A toy robot's two swinging legs hang on a block in its pelvis. Design one half of the block; two identical ones meet at the robot's middle plane. Datum: that plane, and the height of the hip axis.

- Each side carries a thigh and a parallel link on pivots 20 mm apart, fore and aft. Their bores are 8.2 mm at the root and taper by 0.5°. The thigh fills the space from 23.4 to 40.9 mm out, and a 2.6 × 8 screw with a 10 mm flange keeps it on.
- A rocker turns on an upright 4.6 mm journal, 10 mm from the block's middle and 15 below datum. Its arms reach both thighs, in which they end in 4.8 mm balls, 24.6 mm from the middle plane, that swing 2.6 mm fore and aft. The journal's shoulders lie 4 mm below and 3.9 above the arms' middle.
- The pelvis rests on top at +19. Its boss crosses fore and aft at −2. It is 7.6 mm across at its tip, 21 mm in front of the block's middle, and widens toward the back by 0.75° a side.
- Four leg wires, with their plugs, are laid in from above.
- Worst load: 213 N upwards on a thigh pivot, 16 mm from its root.

200,000 a year.

The pivot decides the material. An 8 mm trunnion with a 4 mm core has a section modulus of 47 mm³, so 213 N at 16 mm gives 72 MPa. ABS would yield; nylon with 30% glass holds.

Both trunnions are moulded on the half, 20 mm apart and symmetrical about its middle, so one mould serves both sides. They end at 41.2 mm, 0.3 beyond the thigh, so the screw's flange tightens on the trunnion and leaves the leg free. The pilot hole is 2.25 mm, wider than in ABS, because the filled nylon gives less.

Inside, a shelf carries the upper end of the rocker's journal, and upright ribs tie the trunnion roots to it. Windows in the side let the rocker's arms out. The top has an open trough 18 mm wide for wires and plugs. One screw well and one post, at mirrored places, let two equal halves screw together.

The bore for the pelvis's boss is 9.2 mm. The boss has grown to 8.74 at the block's rear face, 43.5 mm from its tip, so a bore of 8.7 would bind there; this one leaves 0.23 a side.

The part in FreeCAD (millimetres):

```python
"""Hip block half. x runs fore and aft from the block's middle, and z outward from the robot's middle plane.
y is the height over the floor: the hip axis, the brief's datum, lies at y = 164."""

import math
import FreeCAD as App
import Part
from FreeCAD import Vector

WALL = 1.8
DRAFT, BOSS_DRAFT, SHUT_DRAFT = 1, 0.75, 3  # the last for edges beside which the mould's halves shut on each other
ROOT = WALL / 3  # inside radius at the root of a rib or boss
UNDER = 2  # a skin begins this far behind its parting plane
HARD_PILOT, PILOT_DEEP, CLEAR = 2.25, 20, 2.8  # the pilot is for glass-filled nylon
POST, WELL, BOSS, FLOOR, SPIGOT = 5.2, 5.4, 7.6, 2, 1  # a post's tip enters the boss of the other half
HIP = (4, 164)
LINK_BACK = 20
TRUNNION = 8
TRUNNION_DRAFT = 0.5
PELVIS_SCREWS = [(-17, 189, -10), (17, 189, -10), (0, 162, -10)]
BLOCK_W = 23
BLOCK_D = 22.5
BLOCK_Z = (143, 183)
BLOCK_SCREW, TRUNNION_END = (15.5, 176), 41.2
ROCKER_Z = 149
BALL = 4.8
JOURNAL = 4.6
WIRE_TROUGH = (9, 177)


def oblong(x0, x1, y0, y1, r=0):
    return [(x0, y0, r), (x1, y0, r), (x1, y1, r), (x0, y1, r)]


def around(at, wide, high, r=0):
    return oblong(at[0] - wide / 2, at[0] + wide / 2, at[1] - high / 2, at[1] + high / 2, r)


def outline(corners, inset=0, z=0):
    """The closed wire through the corners of an oblong (x, y, radius), moved inward by inset."""
    points, count = [Vector(c[0], c[1], z) for c in corners], len(corners)
    ways = [(points[(k + 1) % count] - points[k]).normalize() for k in range(count)]
    ends = []
    for k, corner in enumerate(corners):
        a, b = ways[k - 1], ways[k]
        point = points[k] + (b - a) * inset
        if corner[2]:
            r = max(corner[2] - inset, 0.3)
            ends.append((point - a * r, point + (b - a) * (r * (1 - math.sqrt(0.5))), point + b * r))
        else:
            ends.append((point,))
    edges = []
    for k, end in enumerate(ends):
        if len(end) > 1:
            edges.append(Part.Arc(*end).toShape())
        edges.append(Part.LineSegment(end[-1], ends[(k + 1) % count][0]).toShape())
    return Part.Wire(edges)


def pad(corners, *levels):
    """A ruled loft through one outline at several (height, inset)."""
    return Part.makeLoft([outline(corners, inset, z) for z, inset in levels], True, True)


def prism(corners, top, inset=0, edge=0, base=-UNDER, draft=DRAFT, size_at=0):
    """A drafted extrusion with its top edge chamfered. The outline has its size at the height size_at."""
    def lean(z):
        return inset + (z - size_at) * math.tan(math.radians(draft))

    top = top - inset
    levels = [(base, lean(base))]
    if edge:
        levels.append((top - edge, lean(top - edge)))
    levels.append((top, lean(top) + edge))
    return pad(corners, *levels)


def rib(corners, base, top=80):
    """A rib that hangs from a shell down to base, where it has its size."""
    return prism(corners, top, base=base, draft=-BOSS_DRAFT, size_at=base)


def window(corners, base, top, draft=BOSS_DRAFT):
    return prism(corners, top, base=base, draft=draft, size_at=(base + top) / 2)


def notch(corners, top):
    """An opening in a shell's rim. Its edges lean, and the mould's halves shut beside them."""
    return prism(corners, top, draft=SHUT_DRAFT, size_at=top * (1 - DRAFT / SHUT_DRAFT))


def peg(at, d, start, end, draft=BOSS_DRAFT):
    """A round pin along z that is d across at start, and narrows toward end."""
    far = d - 2 * abs(end - start) * math.tan(math.radians(draft))
    return Part.makeCone(d / 2, far / 2, abs(end - start), Vector(at[0], at[1], start), Vector(0, 0, end - start))


def turned(corners, at):
    """An outline of (radius, length) revolved about the upright line through at."""
    at = Vector(*at)
    points = [at + Vector(r, 0, length) for r, length in corners]
    profile = Part.Face(Part.makePolygon(points + points[:1]))
    return profile.revolve(at, Vector(0, 0, 1), 360)


def boss(x, y, level):
    return peg((x, y), BOSS, level - SPIGOT, 80, -BOSS_DRAFT)


def well(x, y, level):
    """The screw's well, its hole through the floor, and the socket for the other half's post."""
    grown = (90 - level) * math.tan(math.radians(BOSS_DRAFT))
    return turned([(0, -SPIGOT - 0.5), (POST / 2 + 0.15, -SPIGOT - 0.5), (POST / 2 + 0.05, 0), (CLEAR / 2, 0), (CLEAR / 2, FLOOR), (WELL / 2, FLOOR), (WELL / 2 + grown, 90 - level), (0, 90 - level)], (x, y, level))


def post(x, y, level, pilot):
    """A post with a pilot hole. Its tip lies level beyond the parting plane."""
    grown = (80 + level) * math.tan(math.radians(BOSS_DRAFT))
    return turned([(0, PILOT_DEEP), (pilot / 2 - 0.21, PILOT_DEEP), (pilot / 2, 0.3), (pilot / 2 + 0.25, 0), (POST / 2 - 0.2, 0), (POST / 2, 0.3), (POST / 2 + grown, 80 + level), (0, 80 + level)], (x, y, -level))


def rooted(room, walls):
    """The block's room less its inner walls, whose roots are rounded."""
    left = room.cut(walls).removeSplitter().Solids[0]
    edges = []
    for edge in left.Edges:
        at = edge.CenterOfMass
        if abs(at.x) < 15 and 152 < at.y < 169 and edge.BoundBox.ZMin > 9:
            # the free edges under the ribs and trunnion roots stay sharp
            if at.z > 11 or at.y < ROCKER_Z + 6:
                edges.append(edge)
    return left.makeFillet(ROOT, edges)


def hip_block_skin(inset):
    """The block's outside or, with an inset, the room inside its wall, with the corners at its end rounded."""
    low, high = BLOCK_Z
    corners = [(-BLOCK_D, low, 11), (BLOCK_D, low, 11), (BLOCK_D, high, 3), (-BLOCK_D, high, 3)]
    if not inset:
        return prism(corners, BLOCK_W, 0, 0.8, draft=BOSS_DRAFT)
    skin = prism(corners, BLOCK_W, inset, draft=BOSS_DRAFT)
    return skin.makeFillet(ROOT, [e for e in skin.Edges if e.BoundBox.ZMin > BLOCK_W - inset - 0.1])


def hip_block_openings():
    low, high = BLOCK_Z[0] - 1, ROCKER_Z + 7
    return [*(Part.makeCylinder((JOURNAL + 0.25) / 2, high - low, Vector(side * LINK_BACK / 2, low, 0), Vector(0, 1, 0)) for side in (-1, 1)),
            Part.makeCylinder((BOSS + 1.6) / 2, 60, Vector(-30, PELVIS_SCREWS[2][1], 0), Vector(1, 0, 0)),  # the pelvis's middle boss passes through, and is 8.74 across at the rear face
            notch(oblong(-WIRE_TROUGH[0], WIRE_TROUGH[0], WIRE_TROUGH[1], BLOCK_Z[1] + 1), BLOCK_W + 2),  # the legs' leads are laid in from above, plugs and all
            *(window(around((side * LINK_BACK / 2, ROCKER_Z), BALL + 6.6, BALL + 1.2, 1), 15, 25) for side in (-1, 1)),
            *(peg((side * LINK_BACK / 2, HIP[1]), 4.4, 8, TRUNNION_END - 9) for side in (-1, 1))]


def trunnion_pilots():
    return [peg((side * LINK_BACK / 2, HIP[1]), HARD_PILOT, TRUNNION_END + 1, TRUNNION_END - 9.5) for side in (-1, 1)]


def make_hip_block_half():
    x, y = BLOCK_SCREW
    r, tip = TRUNNION / 2, TRUNNION / 2 - (TRUNNION_END - BLOCK_W) * math.tan(math.radians(TRUNNION_DRAFT))
    pin = [(0, BLOCK_W - 1), (r + 0.35, BLOCK_W - 1), (r + 0.35, BLOCK_W), (r, BLOCK_W + 0.35), (tip, TRUNNION_END - 0.4), (tip - 0.35, TRUNNION_END), (0, TRUNNION_END)]
    places = [(side * LINK_BACK / 2, HIP[1]) for side in (-1, 1)]
    shelf = rib(oblong(-14.5, 14.5, ROCKER_Z + 4.2, ROCKER_Z + 5.6), 0)
    roots = []  # they tie the trunnions to the shelf
    for at in places:
        # the cone's seam is turned into the rib
        roots.append(peg(at, TRUNNION, 10, 30, -BOSS_DRAFT).rotated(Vector(at[0], at[1], 0), Vector(0, 0, 1), -90))
        roots.append(rib(oblong(at[0] - 0.8, at[0] + 0.8, ROCKER_Z + 5, HIP[1]), 10))
    room = rooted(hip_block_skin(WALL), [shelf, *roots])

    # all that lies behind the parting plane goes with the room, but for the post's tip
    behind = Part.makeBox(60, 60, 5, Vector(-30, 133, -5))
    hollow = room.fuse(behind).removeSplitter().cut([boss(x, y, 1), post(-x, y, 1, HARD_PILOT)])

    half = hip_block_skin(0).fuse([turned(pin, (*at, 0)) for at in places])
    half = half.cut(hollow)
    half = half.cut([*hip_block_openings(), *trunnion_pilots(), well(x, y, 1)])
    return half.removeSplitter()


result = make_hip_block_half()
Part.show(result)
```
